- Job: close the bay of four AA cells in a toy's back, and keep them in when it is dropped. Only a screwdriver may open it.
- Datum: middle of the opening's lower edge, on the outer face; x across, z up, depth inward.
- Opening: 60 mm wide, 55.6 mm high. The door lies flush, on a rest in each corner, 1.5 mm wide and 2 mm high, at depth 1.6 mm.
- Cells stand upright at x ±7.4 and ±22.2. Their room ends at depth 2.5 mm; they are up to 14.5 mm thick in 14.7 mm.
- Catches in the upper edge: 10.6 mm wide at x ±14.8, 1.25 mm high, from depth 1.6 mm inward.
- Screws: 2.3 x 13 mm at x ±24, z -5.4; heads 4.4 mm across and 1.9 mm high, to lie flush.
- Round each screw the back has a recess 10.8 mm wide and 1.6 mm deep, ending 5.15 mm below the screw, then a 7.6 mm well down to depth 3.6 mm.
- Behind each well a 4.3 mm pocket runs on to depth 7.6 mm. In it a nylon washer, 4 mm across, grips the screw's thread, so that the loosened screw stays in the door.
- 100,000 a year.

Dropped cells push the door outward over its whole area, so it needs stiffness more than strength. It is an ABS moulding with a 1.6 mm plate. Three ribs, 4.6 mm high and 1.2 mm thick, run up the valleys between the cells, where there is room for them. Four low ribs, 2.4 mm wide, reach to depth 2.5 mm and hold the cells.

Two tabs, 10 mm wide and 1.2 mm thick, reach about 1 mm into the catches. The door is tilted in under them and then swung shut.

At the bottom two lugs carry the screws. Each has a cup of 7.3 mm that sinks the head 2 mm, so it lies flush, with 1.6 mm of plastic under it. The lugs stop 0.75 mm short of their recesses' ends: a finger nail finds room there, and so does the gate's mark.

The model, in build123d:

```python
"""Battery door, placed as in the toy: the brief's datum lies at (0, 31, 107.4), z runs up, and depth runs toward -y."""

import math
from functools import cache
from build123d import *

WALL = 1.6
RIB = 1.2
DRAFT = 1.0  # degrees, on the low ribs, the cups and the pockets of the screw heads
FINE_DRAFT = 0.7  # degrees, on the ribs between the cells
GATE_ROOM = 0.55
CLEARANCE_D = 2.6
POCKET_D = 4.9
PACK_Y, BAY_Y = 31, 13.8
BAY_X, BAY_BOTTOM, BAY_TOP = 30, 107.4, 163
CELL_ROOM = 14.7
CELL_PITCH = 14.8
DOOR_SCREW, DOOR_LUG_W, DOOR_TAB_X, DOOR_TAB_W, DOOR_RIB_H = (24, 102), 10.4, CELL_PITCH, 10, 4.6  # a screw on each side, and a tab between two cells
DOOR_LUG_END = 4.4  # below its screw
DOOR_CUP_D = 7.3
DOOR_SINK = 2
FRONT = Plane.XZ
SUBTRACT = Mode.SUBTRACT


def slope(degrees):
    return math.tan(math.radians(degrees))


def rectangle(u0, v0, u1, v1, radius=0):
    return [(u0, v0, radius), (u1, v0, radius), (u1, v1, radius), (u0, v1, radius)]


def flipped(points, side=-1):
    return [(side * u, *rest) for u, *rest in points]


def outline(points, grow=0.0):
    """The closed wire through corners (u, v) or (u, v, radius), moved outward by grow."""
    corners = [Vector(p[0], p[1]) for p in points]
    sense = math.copysign(1, sum(a.cross(b).Z for a, b in zip(corners, corners[1:] + corners[:1])))
    runs = []
    for k, corner in enumerate(corners):
        come, go = (corner - corners[k - 1]).normalized(), (corners[(k + 1) % len(corners)] - corner).normalized()
        bend = math.atan2(come.cross(go).Z, come.dot(go))
        corner += Vector(come.Y + go.Y, -come.X - go.X) * (sense * grow / (1 + come.dot(go)))
        radius = points[k][2] if len(points[k]) > 2 else 0
        if radius:
            radius = max(radius + grow * sense * math.copysign(1, bend), 0.2)
            lead = radius * math.tan(abs(bend) / 2)
            runs.append([corner - come * lead, corner + (go - come).normalized() * (radius / math.cos(bend / 2) - radius), corner + go * lead])
        else:
            runs.append([corner])
    edges = []
    for run, following in zip(runs, runs[1:] + runs[:1]):
        edges += [Edge.make_three_point_arc(*run)] if len(run) == 3 else []
        edges.append(Edge.make_line(run[-1], following[0]))
    return Wire(edges)


def prism(plane, points, start, end, draft=0.0, grow=0.0):
    """An outline drawn on plane and extruded from start to end; it narrows toward end by the draft."""
    first = plane.offset(start) * outline(points, grow)
    if not draft:
        return Solid.extrude(Face(first), plane.z_dir * (end - start))
    return Solid.make_loft([first, plane.offset(end) * outline(points, grow - abs(end - start) * slope(draft))], ruled=True)


def rod(plane, at, d, start, end, draft=0.0):
    """A round of diameter d at start, normal to plane; it narrows toward end by the draft."""
    base, length = axis_plane(plane, at, start, end), abs(end - start)
    return Solid.make_cone(d / 2, d / 2 - length * slope(draft), length, base) if draft else Solid.make_cylinder(d / 2, length, base)


def axis_plane(plane, at, start, end):
    return Plane(plane.from_local_coords((*at, start)), plane.x_dir * 0.8 + plane.y_dir * 0.6, plane.z_dir * math.copysign(1, end - start))


CELL_XS = [CELL_PITCH * (1.5 - k) for k in range(4)]  # in series, from the plus contact on


def door_screws():
    return flipped([DOOR_SCREW]) + [DOOR_SCREW]


def door_lugs(grow=0.0):
    """Grown, they are their seats in the back, which leave room at the end for the door's gate and a finger nail."""
    end = DOOR_LUG_END + (GATE_ROOM if grow else 0)
    return [prism(FRONT, rectangle(x - DOOR_LUG_W / 2, z - end, x + DOOR_LUG_W / 2, BAY_BOTTOM + 4, 2), WALL - PACK_Y, -PACK_Y - (1 if grow else 0), grow=grow) for x, z in door_screws()]


@cache
def make_battery_door():
    inner = WALL - PACK_Y
    tabs = [(side * DOOR_TAB_X - DOOR_TAB_W / 2, side * DOOR_TAB_X + DOOR_TAB_W / 2) for side in (1, -1)]
    with BuildPart() as door:
        add(prism(FRONT, rectangle(-BAY_X, BAY_BOTTOM, BAY_X, BAY_TOP - 0.2, 0.6), inner, -PACK_Y, grow=-0.05))
        add(door_lugs())
        add([prism(FRONT, rectangle(start, BAY_TOP - 0.5, end, BAY_TOP + 1.05), inner + 0.1, inner + 1.3) for start, end in tabs])
        add([prism(FRONT, rectangle(start, BAY_TOP - 3, end, BAY_TOP - 0.3), inner - 0.5, inner + 1.3) for start, end in tabs])
        add([prism(FRONT, rectangle(x - RIB, BAY_BOTTOM + 1.5, x + RIB, BAY_TOP - 2.5), inner - 0.5, -BAY_Y - CELL_ROOM, DRAFT) for x in CELL_XS])  # these hold the cells
        add([prism(FRONT, rectangle(k * CELL_PITCH - 0.6, BAY_BOTTOM + 3, k * CELL_PITCH + 0.6, BAY_TOP - 2.5), inner - 0.5, inner + DOOR_RIB_H, FINE_DRAFT) for k in (-1, 0, 1)])  # these, between the cells, stiffen it
        for at in door_screws():
            add(rod(FRONT, at, DOOR_CUP_D, inner, inner + DOOR_SINK, DRAFT))
            add([rod(FRONT, at, CLEARANCE_D, 0, -40), rod(FRONT, at, POCKET_D, DOOR_SINK - PACK_Y, -40, -DRAFT)], mode=SUBTRACT)
    return door.part


result = make_battery_door()
```
